Design the tilting carrier of a robot's camera head. Datum: the tilt axis, midway between yoke arms whose inner faces are at x ±55; y aft, z up. It tilts 30° down and 60° up; keep within 60 mm below the axis.

- Right: a servo disc, 23 across, inboard face at x 48.5, with four M3 on a 15 mm circle and a central M3 driven from inboard. The servo's case reaches in to x 52.5.
- Left: a hollow M12 pivot, 4.5 long, shouldered at x -54; nut 14 across flats, 2.5 thick.
- Thermal camera: 44 square, centre x -21; M3 from below at x -36 and -6, y -4.
- Driving camera: 40 wide, 25 high, centre x 24; M4 from below at y -15 and 19.
- Camera undersides: z -31.
- Lamp: 24 diameter, axis x 24, z 11.

Three 2.5 mm leads turn aft from the pivot. Sensors 240 g; servo stall 3 N m. Rain. 25 a year.

Two cheeks, a floor and a lamp ring in one piece suit powder printing in PA12, which needs no supports and no tool at 25 a year.

The floor is 5 mm thick with its top at z -31. It is countersunk below for the thermal camera's screws and has plain 4.5 mm holes for the driving camera's.

The right cheek is 7.5 mm: a 3.5 mm recess centres the servo disc, and the 4 mm behind it holds threaded inserts. At stall each screw sees 3 N m / (4 x 7.5 mm) = 100 N.

The left cheek is 4.5 mm. Its nut is sunk 2.5 mm, so the leads can turn aft in the 6.5 mm between cheek and thermal camera.

The lamp sits in a closed ring, 24.4 mm inside and 36 long, held by a set screw from the right. A 7.1 mm tunnel through the ring's base lets a driver reach the central servo screw before the lamp and the thermal camera go in.

The part in CadQuery (millimetres):

```python
"""Cradle."""

from math import acos, atan2, cos, dist, pi, radians, sin
import cadquery as cq

SIDES = (-1, 1)
LEAD_IN = 0.5
CLEARANCE = {3: 3.4, 4: 4.5, 5: 5.5, 6: 6.6, 8: 9, 10: 11}
PRINT_PLAY = 0.4
SERVO_TAB_T = 2.5
HORN_D = 23
HORN_FACE = 14
HORN_CIRCLE = 15
YOKE_W = 120
ARM_CROWN_R = 20
YOKE_CORNER = 4
TILT_SERVO_X = YOKE_W / 2 + SERVO_TAB_T
CRADLE_LEFT, CRADLE_RIGHT, CRADLE_L, CRADLE_DROP, CRADLE_T, CHEEK_T = -54, 52, 62, 36, 5, (4.5, 7.5)
SHELF_Z = CRADLE_T - CRADLE_DROP
THERMAL_X = -21
CAMERA_X = 24
THERMAL_SCREWS, CAMERA_SCREWS = [(THERMAL_X + k * 15, -4) for k in SIDES], [(CAMERA_X, -15), (CAMERA_X, 19)]
LAMP_Z = 11
LAMP_D = 24
HOLDER_R, HOLDER_L, HOLDER_TOP, LAMP_SCREW_Y = 16, 36, 16, -14
PIVOT_THREAD = (12, 0.75, CHEEK_T[0])
PIVOT_NUT = (14, 2.5)
SUNK_HEAD = {3: (6.72, 1.86, 2), 8: (17.92, 4.96, 5)}
INSERT_L = {3: 4, 4: 6}


def wrap(circles):
    """A taut band round circles (x, y, radius) listed anticlockwise: the direction of its outward normal as it leaves each."""
    return [atan2(b[1] - a[1], b[0] - a[0]) - acos((a[2] - b[2]) / dist(a[:2], b[:2])) for a, b in zip(circles, circles[1:] + circles[:1])]


def band(workplane, circles):
    """The outline of a taut band round circles, drawn on a workplane."""
    normals = wrap(circles)
    on = lambda c, a: (c[0] + c[2] * cos(a), c[1] + c[2] * sin(a))
    outline = workplane.moveTo(*on(circles[0], normals[-1]))
    for k, circle in enumerate(circles):
        middle = normals[k - 1] + (normals[k] - normals[k - 1]) % (2 * pi) / 2
        outline = outline.threePointArc(on(circle, middle), on(circle, normals[k]))
        outline = outline.lineTo(*on(circles[(k + 1) % len(circles)], normals[k]))
    return outline.close()


def circle_of(diameter, count, start=0):
    return [(diameter / 2 * cos(radians(start + 360 * k / count)), diameter / 2 * sin(radians(start + 360 * k / count))) for k in range(count)]


HORN_SCREWS = circle_of(HORN_CIRCLE, 4, 45)


def crowned(workplane, half, low, shoulder, centre):
    """A cheek that rises from a base of that half length to a round crown."""
    return band(workplane, [(0, centre, ARM_CROWN_R), (1 - half, shoulder, 1), (1 - half, low + 1, 1), (half - 1, low + 1, 1), (half - 1, shoulder, 1)])


CHEEK_X = CRADLE_RIGHT - CHEEK_T[1]

half, recess = CRADLE_L / 2, CRADLE_RIGHT - TILT_SERVO_X + HORN_FACE
left_cheek = (
    crowned(cq.Workplane("YZ", origin=(CRADLE_LEFT, 0, 0)), half, -CRADLE_DROP, SHELF_Z, 0)
    .moveTo(0, 0)
    .circle((PIVOT_THREAD[0] + PRINT_PLAY) / 2)
    .extrude(CHEEK_T[0])
)
# The pivot's nut is sunk, so that the leads can turn aft between cheek and camera
nut = (
    cq.Workplane("YZ", origin=(CRADLE_LEFT + CHEEK_T[0], 0, 0))
    .polyline(circle_of((PIVOT_NUT[0] + PRINT_PLAY) / cos(radians(30)), 6, 90))
    .close()
    .extrude(-PIVOT_NUT[1])
)
right_cheek = (
    cq.Workplane("YZ", origin=(CHEEK_X, 0, 0))
    .polyline([(-half, -CRADLE_DROP), (half, -CRADLE_DROP), (half, SHELF_Z), (HOLDER_L / 2, HOLDER_TOP), (-HOLDER_L / 2, HOLDER_TOP), (-half, SHELF_Z)])
    .close()
    .extrude(CHEEK_T[1])
)
cradle = (
    cq.Workplane("XY", origin=(CRADLE_LEFT, 0, -CRADLE_DROP))
    .box(CRADLE_RIGHT - CRADLE_LEFT, CRADLE_L, CRADLE_T, centered=(False, True, False))
    .union(left_cheek.cut(nut))
    .union(right_cheek)
    .edges("|Y")
    .edges("<Z")
    .fillet(YOKE_CORNER)
)

# The lamp's holder is a closed ring, with a tunnel for the tilt screw and its driver.
lamp_axis = cq.Workplane("XZ", origin=(CAMERA_X, 0, LAMP_Z))
holder = (
    cq.Workplane("XZ")
    .moveTo(CAMERA_X - HOLDER_R, LAMP_Z - HOLDER_R)
    .rect(CHEEK_X - CAMERA_X + HOLDER_R, HOLDER_TOP - LAMP_Z + HOLDER_R, centered=False)
    .extrude(HOLDER_L / 2, both=True)
    .union(lamp_axis.circle(HOLDER_R - LEAD_IN).extrude(HOLDER_L / 2, both=True))
    .cut(cq.Workplane("XZ", origin=(CAMERA_X, 0, LAMP_Z)).circle((LAMP_D + PRINT_PLAY) / 2).extrude(HOLDER_L / 2, both=True))
)
tunnel = cq.Workplane("YZ").circle((SUNK_HEAD[3][0] + PRINT_PLAY) / 2).extrude(CHEEK_X)
cradle = cradle.union(holder).cut(tunnel)

cradle = (
    cradle.copyWorkplane(cq.Workplane("YZ", origin=(CRADLE_RIGHT, 0, 0)))
    .pushPoints([(0, 0)])
    .hole(HORN_D + PRINT_PLAY, recess)
    .pushPoints(HORN_SCREWS)
    .hole(3 + 1, recess + INSERT_L[3])
    .pushPoints([(LAMP_SCREW_Y, LAMP_Z)])
    .cboreHole(CLEARANCE[3], 3 + 1, INSERT_L[3] + 1, CRADLE_RIGHT - CAMERA_X)
)
cradle = (
    cradle.copyWorkplane(cq.Workplane("ZY", origin=(CHEEK_X, 0, 0)))
    .pushPoints([(0, 0)])
    .cskHole(CLEARANCE[3], SUNK_HEAD[3][0], 90, CHEEK_T[1])
)
cradle = (
    cradle.copyWorkplane(cq.Workplane("YX", origin=(0, 0, -CRADLE_DROP)))
    .pushPoints([(y, x) for x, y in THERMAL_SCREWS])
    .cskHole(CLEARANCE[3], SUNK_HEAD[3][0], 90, CRADLE_T)
    .pushPoints([(y, x) for x, y in CAMERA_SCREWS])
    .hole(CLEARANCE[4], CRADLE_T)
)

result = cradle
```
